- Carries a motor's magnets and closes the magnetic path behind them, at 1,500 rpm and 3 N m peak. Datum z = 0 is the front face of the joint's mounting flange; the rear is minus.
- Magnets: 42, alternating poles, 76.16 mm over their backs, 10.5 long, z = −9 to −19.5. They must seat endways at z = −19.5.
- Aluminium hub: 75.06 mm rim, with a shoulder facing forward at z = −22.7, 76.6 mm across.
- Housing: 79.1 mm mouth that the rotor passes on its way in. The air gap to the stator is 0.35 mm, and the mouth must touch first.
- Rear cover: a fixed spigot with a 77.4 mm bore comes forward to z = −20.7.
- Humid indoor air.
- One per joint, 1,000 yearly.

Flux must pass from each magnet to the next through this ring, so it has to be magnetic steel; aluminium would leave the path open. S355 tube is close to shape already. Both bores and the outside are turned in one chucking, which keeps the air gap even. Zinc plating, masked at the fits, stops rust.

The outside is 78.6 mm. In the housing's mouth that leaves 0.25 mm per side, less than the 0.35 mm air gap, so a ring that enters square touches the mouth before a magnet can hit the stator. With a 76.2 mm bore for the magnets, the wall is 1.2 mm.

At z = −19.5 the bore steps in to 75 mm. The 0.6 mm step seats the magnets endways, and the smaller bore takes the hub with a 0.06 mm press. Behind z = −20.3 the outside drops to 76.6 mm, which clears the cover's spigot by 0.4 mm. The neck there is 0.8 mm thick.

The part in CadQuery (millimetres):

```python
"""Rotor ring."""

import cadquery as cq

EDGE = 0.2
LEAD_IN = 0.3
STATOR_D = 72.5
STACK_L = 9
STACK_Z = -10.5
AIR_GAP = 0.35
MAGNET_T = 1.5
MAGNET_L = 10.5  # the magnets reach past the stack to the Hall latches, where their field outweighs that of the coils
ROTOR_BACK_Z = STACK_Z - STACK_L
ROTOR_ID = STATOR_D + 2 * (AIR_GAP + MAGNET_T)
ROTOR_OD, ROTOR_NECK_D, ROTOR_STEP_Z = 78.6, 76.6, -20.3
HUB_SEAT_D = 75
HUB_LIP_Z = -22.7
ROTOR_SECTION = [
    (ROTOR_ID, ROTOR_BACK_Z + MAGNET_L, EDGE), (ROTOR_OD, ROTOR_BACK_Z + MAGNET_L, EDGE), (ROTOR_OD, ROTOR_STEP_Z, EDGE), (ROTOR_NECK_D, ROTOR_STEP_Z),
    (ROTOR_NECK_D, HUB_LIP_Z), (HUB_SEAT_D, HUB_LIP_Z, LEAD_IN), (HUB_SEAT_D, ROTOR_BACK_Z), (ROTOR_ID, ROTOR_BACK_Z)]


def outline(section):
    """The (radius, z) corners of a half section, with its chamfers cut."""
    corners, points = [cq.Vector(c[0] / 2, c[1]) for c in section], []
    for k, (corner, given) in enumerate(zip(corners, section)):
        if len(given) == 3:
            points += [corner + (other - corner).normalized() * given[2] for other in (corners[k - 1], corners[(k + 1) % len(corners)])]
        else:
            points.append(corner)
    return [(p.x, p.y) for p in points]


ring = cq.Workplane("XZ").polyline(outline(ROTOR_SECTION)).close().revolve(360, (0, 0, 0), (0, 1, 0))

result = ring
```
